One plate is to carry all the electronics in a force tester's control box, so that they can be wired on the bench and taken out backward as a unit. From the middle of the box's floor line, x to the right and z up: four M3 standoffs hold the plate at x = ±30, z = 125 and 319 mm. A motor below reaches up to z = 118. Strips at x = ±99 mm bound the way out, a stop switch on the left reaches in to x = -73.5, and the box's ceiling is at 326. It carries a power supply of 82 x 99 mm with two M3 threads 55 mm apart, a stepper driver of 56 x 96 mm with holes 87 mm apart, and a 100 x 70 mm controller board with holes on 91 x 61 mm. These weigh under half a kilogram together. All need a common earth point; 100 plates a year.

The free window runs from -73.5 to 99 mm across and from 118 to 326 mm up. A plate of 167 x 204 mm, from x = -70 to 97 and z = 120 to 324, uses nearly all of it and still comes straight out.

Supply and driver stand side by side at the top, and the board lies below them. With under half a kilogram on four standoffs, 2 mm sheet is stiff enough.

It is laser-cut 5052, flat, with R4 corners. Every fixing is a round hole: 3.4 mm for the screws into standoffs and supply, 4.2 mm for the board's press-in standoffs, and 3 mm for the driver's press-in studs. Nothing needs a loose nut behind the plate.

The sheet is tumbled and left bare, so the M4 earth stud at (68, 165), beside the board, makes contact without scraping off a coating.

The model, in build123d:

```python
"""Chassis plate. Carries supply, driver and controller on its face at z = 0. Drawn lying flat, from the brief's origin: y here is the brief's z"""

from build123d import *

def pair(a, b):
    return [(-a, b), (a, b)]


def four(a, b, middle=0):
    return pair(a, middle - b) + pair(a, middle + b)


CLEARANCE = {2.5: 2.9, 3: 3.4, 4: 4.5, 5: 5.5, 6: 6.6}
CLINCH_HOLE = 4.2  # M3 self-clinching nuts and standoffs
SHEET_T = 2
CHASSIS_LEFT, CHASSIS_RIGHT, CHASSIS_LOW, CHASSIS_HIGH, CHASSIS_R = -70, 97, 120, 324, 4  # comes out backward, over the motor and between the strips
CHASSIS_SCREWS = four(30, 97, (CHASSIS_LOW + CHASSIS_HIGH) / 2)
SUPPLY_AT = (54, 264)
SUPPLY_PITCH = 55
DRIVER_AT = (-22, 262)
DRIVER_PITCH = 87
BOARD_AT = (-19, 166)
BOARD_HOLES = four(45.5, 30.5)
CHASSIS_EARTH = (68, 165)


def about(centre, offsets):
    return [(centre[0] + a, centre[1] + b) for a, b in offsets]


SUPPLY_SCREWS = about(SUPPLY_AT, [(0, -SUPPLY_PITCH / 2), (0, SUPPLY_PITCH / 2)])
DRIVER_STUDS, STANDOFFS = about(DRIVER_AT, [(0, -DRIVER_PITCH / 2), (0, DRIVER_PITCH / 2)]), about(BOARD_AT, BOARD_HOLES)

with BuildPart() as chassis:
    with BuildSketch():
        with Locations((CHASSIS_LEFT, CHASSIS_LOW)):
            RectangleRounded(CHASSIS_RIGHT - CHASSIS_LEFT, CHASSIS_HIGH - CHASSIS_LOW, CHASSIS_R, align=Align.MIN)
        for d, places in ((CLEARANCE[3], CHASSIS_SCREWS + SUPPLY_SCREWS), (CLINCH_HOLE, STANDOFFS), (3, DRIVER_STUDS), (4, [CHASSIS_EARTH])):
            with Locations(places):
                Circle(d / 2, mode=Mode.SUBTRACT)
    extrude(amount=SHEET_T)

result = chassis.part
```
